With a hooked stick through an 18 mm eye, a line worker must unlatch a transformer's fuse holder by a quarter turn, using at most 60 N, and then pull it out with up to 100 N. The handle turns on a 3 mm cross pin in an 8 mm stem that ends 3.6 mm beyond the pin; measured from the face of the 46 mm washer on which it bears, the pin must stand at 10 mm released and 12 mm latched, which squeezes a rubber seal. Latched, it must stay shut by itself outdoors and also catch the housing's 40 mm collar, whose edge lies 6.5 mm below that face, in case tank pressure pushes the holder out with 29 N; 1,200 are needed a year.

One lever has to be cam, latch, safety hook and pulling eye. Investment casting in A356 aluminium makes these shapes as one piece; only the pin's hole is drilled. Between the cam's back corner and the hook it is filled solid over the hook's 10 mm thickness, down to the level of the 12 mm flat. Left open, this would be a notch only 28 - √(24² + 12²) = 1.2 mm wide at its mouth and about 3 mm wide behind it, where the ceramic shell would fill badly; a slot should have at least 2 mm. Neither the washer nor the collar needs the room. The filling's edge at the hook stays sharp, as a 0.8 mm fillet there would run into those up the cam's back; the 29 N, 8 mm away, bend the hook's 10 x 6 mm section there with only 29 × 8 / (10 × 6² / 6) = 4 MPa.

The cam has two flats, 10 and 12 mm from the pin, which give the two heights. Between them is a nose of 8 mm radius, centred 2 and 4 mm from the pin. It lifts the stem to √(2² + 4²) + 8 = 12.5 mm, so the cam must pass a peak before it drops onto its latched flat, and the seal then holds it there.

The hook's inside is an arc of 28 mm about the pin. The collar's edge lies 27.2 mm from the pin, so the hook swings past it and ends beneath it.

When opened, the eye stands 35 mm beyond the pin and only 6 mm off the stem's line, so the pull is nearly straight. An 8.4 mm slot takes the stem, and its walls stop the handle at the end of its turn.

The part in build123d (millimetres):

```python
"""Fuse handle, drawn latched: the pin lies along y through the origin, and the washer's face is at z = -12. The cam lies past its centre and squeezes the seal, and the hook lies under the housing's collar."""

from math import cos, radians, sin
from build123d import *

CAM_R = 12
CAM_LIFT = 2
CAM_PIN_D = 3
CAM_NOSE = 8
HANDLE_W = 20
HANDLE_SLOT = 8.4
HANDLE_EYE = (-35, 6)
HOOK_R = 28
HANDLE_EYE_D = 18
HANDLE_RIM = 6
HANDLE_BACK = -24
HANDLE_TOP = 11
HOOK_END = 234


def polar(radius, angle):
    return radius * cos(radians(angle)), radius * sin(radians(angle))


def handle_slot(reach):
    """Takes the stem; its two walls stop the handle."""
    with BuildPart() as slot:
        with BuildSketch(Plane.XZ):
            Polygon((-HANDLE_SLOT / 2, -reach), (reach, -reach), (reach, 4), (-HANDLE_SLOT / 2, 4), align=None)
        extrude(amount=HANDLE_SLOT / 2, both=True)
        fillet(slot.edges(), 1)
    return slot.part


drilled = True

with BuildPart() as handle:
    with BuildSketch(Plane.XZ):
        Circle(HOOK_R + HANDLE_RIM)
        Circle(HOOK_R, mode=Mode.SUBTRACT)
        Polygon((0, 0), (-2 * HOOK_R, 0), polar(2 * HOOK_R, HOOK_END), align=None, mode=Mode.INTERSECT)
        with Locations(HANDLE_EYE):
            Circle(HANDLE_EYE_D / 2 + HANDLE_RIM)
        Polygon((0, 0), (-HOOK_R, 0), (-HOOK_R, -CAM_R), (0, -CAM_R), align=None)  # fills the notch between cam and hook, which is too narrow to cast
    extrude(amount=HANDLE_W / 4, both=True)
    with BuildSketch(Plane.XZ) as cam:
        Polygon((HANDLE_BACK, -CAM_R), (CAM_R - CAM_LIFT, -CAM_R), (CAM_R - CAM_LIFT, HANDLE_TOP), (HANDLE_BACK, HANDLE_TOP), align=None)
        fillet(cam.vertices().group_by(Axis.Y)[0].sort_by(Axis.X)[-1], CAM_NOSE)
        fillet(cam.vertices().group_by(Axis.Y)[-1], 5)
    extrude(amount=HANDLE_W / 2, both=True)
    fillet([edge for edge in handle.edges() if edge.is_interior and edge.center().Z > 1 - CAM_R], 0.8)  # the filling's edge at the hook has no room for it
    add(handle_slot(CAM_R + 3), mode=Mode.SUBTRACT)
    with BuildSketch(Plane.XZ):
        if drilled:
            Circle((CAM_PIN_D + 0.1) / 2)
        with Locations(HANDLE_EYE):
            Circle(HANDLE_EYE_D / 2)
    extrude(amount=HANDLE_W / 2, both=True, mode=Mode.SUBTRACT)

result = handle.part
```
